- Distributes three drive channels, up to 175 V, to three forked leads round a drone's hub.
- Datum: hub axis, height of the wings' leading edges; azimuths in degrees.
- Leads: at -30, 90 and 210, each with an upright, outward face 1.6 mm wide, 5.96 mm out, from 11.7 to 13.7 mm down. Each takes two conductors. Round the hub from 210 through -30 to 90 their channels run C, A, A, B, B, C.
- Supply: slack 0.08 mm wires from board pads 25.7 to 26.5 mm down, 13 to 16 mm out, at azimuths -63 to -27, soldered to the harness with tin-bismuth, which melts at 138 °C.
- Obstacles: legs 0.6 mm thick at -90, 30 and 150, sloping down at 35° from the axis 12 mm down, in hub sockets 1.5 mm thick that reach 6.6 mm out; actuators beating above 4.3 mm down; wing panels from 25 mm out.
- It has no support but the leads, so weight matters.
- One per aircraft, 20 a year.

Loose wires to six places would tangle with the beating actuators. One folded film keeps its shape and its distances. I cut it from 0.05 mm heat-stabilised PET and fold it over warm mandrels with 0.5 mm inside radii.

A trunk stands 13.3 mm out, above the board's pads, and ends in a foot 6 mm wide with lands at 1.5 mm pitch. The soldering is away from the hub. Over the trunk's top a head of two strips slopes in to the lead at -30. A crossbar 12.6 mm down sends one arm each way to the other two leads, above the legs and below the actuators. Nothing goes beyond 17 mm from the axis.

The tracks are printed in one layer and cannot cross. Channel C sits at both ends of the row, so it gets two lands, and A and B one each: four in all.

CAD program (CadQuery, mm):

```python
"""Harness. Drawn from its trunk: x to the side, toward growing azimuth, y up from the height of the leading edges, z outward at azimuth -30. The hub's axis lies at x = 3, z = -13.3."""

import math
import cadquery as cq

PAIRS = (-90, 30, 150)          # azimuths of the three wing pairs, and of the legs
GAPS = tuple(azimuth + 60 for azimuth in PAIRS)
HALF_V = 24                     # each wing stands this far from its pair's centre line
ROOT_R, ROOT_Y = 1.15, 0.85     # an actuator's root edge: along and across that line
CUT_R = 0.1                     # inside corners of laser-cut foils
SHIM_T, CRYSTAL_T = 0.13, 0.1
ACT_T = SHIM_T + CRYSTAL_T
FLEX_T, FLEX_R, FOLD_R = 0.05, 0.1, 0.5
LEAD_X = 2.5
LEAD_W = 1.4
KNEE_Z = -6.6
STEM_W, STEM_LEAN, STEM_L, LAP_L = 1.6, 17, 5, 2
TRUNK_A, TRUNK_B, TRUNK_HALF = 13.3, -3, 3.6        # from the hub's axis: outward, sideways; half width
CROSS_Z, CROSS_W, ARM_W = -12.6, 2.1, 1.8
TRUNK_TOP, TRUNK_END, NECK_W, TRUNK_R = -6.6, -20.2, 3, 0.6
HEAD_W, HEAD_H, HEAD_DROP = 6.4, 1.8, 4.2
PADS, PAD_PITCH, PAD_H = 4, 1.5, 2
LEFT_CORNER, LEFT_LAP, LEFT_DIP = (-6.2, -15.3, -11.2), 4.5, -14.4
RIGHT_CORNER, RIGHT_DIP, RIGHT_LAP = (12.4, -1.6, -13.7), (7, -2.6, -15.6), 3.8


def sin(degrees):
    return math.sin(math.radians(degrees))


def cos(degrees):
    return math.cos(math.radians(degrees))


def tan(degrees):
    return math.tan(math.radians(degrees))


def mirrored(half):
    """An outline from its upper half, given from right to left."""
    return [*half, *[(x, -y) for x, y in reversed(half)]]


class Wall:
    def __init__(self, outline, flanges=(), window=None, corner_r=0):
        self.outline = outline
        self.flanges = flanges
        self.window = window
        self.corner_r = corner_r


class Flange:
    def __init__(self, at, heading, width, angle, radius, wall):
        self.at = at                # middle of the edge that it leaves from
        self.heading = heading      # the way it leaves, in its parent's plane
        self.width = width
        self.angle = angle          # positive folds toward the parent's +Z
        self.radius = radius        # inside
        self.wall = wall            # drawn with x along the heading, from the end of the bend

    def edge(self):
        return cq.Location((*self.at, 0), (0, 0, 1), self.heading)

    def centre(self, thickness):
        return thickness + self.radius if self.angle > 0 else -self.radius

    def place(self, thickness):
        lift = self.centre(thickness)
        return self.edge() * cq.Location((0, 0, lift), (0, 1, 0), -self.angle) * cq.Location((0, 0, -lift))


def strip(length, width):
    return Wall(mirrored([(length, width / 2), (0, width / 2)]))


def wall_plate(wall, thickness):
    plate = cq.Workplane("XY").polyline(wall.outline).close().extrude(thickness)
    if wall.corner_r:
        seams = [
            cq.Vector(*(flange.edge() * cq.Location((0, side * flange.width / 2, thickness / 2))).toTuple()[0])
            for flange in wall.flanges for side in (-1, 1)
        ]
        plate = (
            plate.edges("|Z")
            .filter(lambda e: all((e.Center() - seam).Length > 0.01 for seam in seams))
            .fillet(wall.corner_r)
        )
    if wall.window:
        window = cq.Workplane("XY").polyline(wall.window).close().extrude(thickness).edges("|Z").fillet(2 * CUT_R)
        plate = plate.cut(window)
    return plate.val()


def flange_bend(flange, thickness):
    centre = flange.centre(thickness)
    return (
        cq.Workplane("YZ")
        .moveTo(0, thickness / 2)
        .rect(flange.width, thickness)
        .revolve(abs(flange.angle), (0, centre), (-math.copysign(1, flange.angle), centre))
        .val()
    )


def walls_of(wall, thickness, place=cq.Location()):
    """Each wall with its place, depth first."""
    yield wall, place
    for flange in wall.flanges:
        yield from walls_of(flange.wall, thickness, place * flange.place(thickness))


SPLAY = 60 - HALF_V             # between a gap's centre line and the actuators beside it
ROOT_A = ROOT_R * cos(60) + ROOT_Y * sin(60)
LEAD_OFF = ACT_T + FLEX_T + FLEX_R + LEAD_W
FORK_A = ROOT_A + LEAD_X * cos(SPLAY) + LEAD_OFF * sin(SPLAY) + FLEX_R * (1 - cos(SPLAY))
LAP_A = FORK_A + STEM_L * sin(STEM_LEAN) + (2 * FOLD_R + FLEX_T) * (1 - cos(STEM_LEAN)) + FLEX_T
LAP_TOP = KNEE_Z - STEM_L * cos(STEM_LEAN) - (2 * FOLD_R + FLEX_T) * sin(STEM_LEAN)
LAP_Z = LAP_TOP - LAP_L / 2


def setback(angle):
    """From the corner of a fold, on the foil's underside, back to where the bend starts."""
    return (FOLD_R + FLEX_T * (angle > 0)) * tan(abs(angle) / 2)


def in_gap(azimuth, out, side, z):
    return out * cos(azimuth) - side * sin(azimuth), out * sin(azimuth) + side * cos(azimuth), z


def harness_arm(side, *corners):
    """One arm of the crossbar, folded about upright lines through the corners given."""
    points = [in_gap(GAPS[0], TRUNK_A, TRUNK_B + side * reach, CROSS_Z) for reach in (0, TRUNK_HALF)] + list(corners)
    runs = [cq.Vector(*b[:2]) - cq.Vector(*a[:2]) for a, b in zip(points, points[1:])]
    angles = [-side * math.degrees(math.atan2(a.cross(b).z, a.dot(b))) for a, b in zip(runs, runs[1:])]
    widths = [CROSS_W, CROSS_W] + [ARM_W] * len(corners)
    beyond = None
    for k in reversed(range(len(corners))):
        length = runs[k + 1].Length - sum(setback(angle) for angle in angles[k:k + 2])
        rise = side * (points[k + 2][2] - points[k + 1][2])
        outline = [(0, -widths[k] / 2), (length, rise - widths[k + 1] / 2), (length, rise + widths[k + 1] / 2), (0, widths[k] / 2)]
        beyond = Wall(outline, [Flange((length, rise), 0, widths[k + 1], angles[k + 1], FOLD_R, beyond)] if beyond else [])
    return Flange((side * (TRUNK_HALF - setback(angles[0])), CROSS_Z), 90 - side * 90, CROSS_W, angles[0], FOLD_R, beyond)


def harness_head():
    """Two strips that fold over the trunk's top, slope down to the hub and hang on the nearest fork."""
    run = TRUNK_A - LAP_A - FLEX_T
    slope = math.degrees(math.atan2(HEAD_DROP, run))
    over, down = -90 - slope, slope - 90
    length = math.hypot(run, HEAD_DROP) - setback(over) - setback(down)
    lap = strip(TRUNK_TOP - HEAD_DROP - setback(down) - LAP_TOP + LAP_L, STEM_W)
    outline = [(0, -HEAD_W / 2), (length, TRUNK_B - STEM_W / 2), (length, TRUNK_B + STEM_W / 2), (length / 3, HEAD_W / 2), (0, HEAD_W / 2)]
    window = [(FOLD_R, LEAD_W - HEAD_W / 2), (2 * length / 3, LEAD_W - HEAD_W / 2), (length / 4, HEAD_W / 2 - LEAD_W), (FOLD_R, HEAD_W / 2 - LEAD_W)]
    return Flange((0, TRUNK_TOP - setback(over)), 90, HEAD_W, over, FOLD_R, Wall(outline, [Flange((length, TRUNK_B), 0, STEM_W, down, FOLD_R, lap)], window))


def harness_walls():
    """A trunk with four solder pads, a crossbar whose arms reach round to two forks, and the head."""
    left = harness_arm(-1, LEFT_CORNER, in_gap(GAPS[2], LAP_A, LEFT_LAP, LEFT_DIP), in_gap(GAPS[2], LAP_A, -STEM_W / 2, LAP_Z))
    right = harness_arm(1, RIGHT_CORNER, RIGHT_DIP, in_gap(GAPS[1], LAP_A, -RIGHT_LAP, LAP_Z), in_gap(GAPS[1], LAP_A, STEM_W / 2, LAP_Z))
    head = harness_head()
    top, flare = head.at[1], PADS * PAD_PITCH / 2

    def flank(side, arm):
        reach = abs(arm.at[0])
        half = [(HEAD_W / 2, top), (HEAD_W / 2, top - HEAD_H / 2), (NECK_W / 2, top - HEAD_H),
                (NECK_W / 2, CROSS_Z + CROSS_W / 2), (reach, CROSS_Z + CROSS_W / 2), (reach, CROSS_Z - CROSS_W / 2), (NECK_W / 2, CROSS_Z - CROSS_W / 2),
                (NECK_W / 2, TRUNK_END + 2 * PAD_H), (flare, TRUNK_END + PAD_H), (flare, TRUNK_END)]
        return [(side * x, y) for x, y in half]

    return Wall([*flank(-1, left), *reversed(flank(1, right))], [left, right, head], corner_r=TRUNK_R)


base = harness_walls()
thickness = FLEX_T

foil = cq.Workplane("XY")
for wall, place in walls_of(base, thickness):
    foil = foil.union(cq.Workplane(obj=wall_plate(wall, thickness).moved(place)))
    for flange in wall.flanges:
        foil = foil.union(cq.Workplane(obj=flange_bend(flange, thickness).moved(place * flange.edge())))

result = foil
```
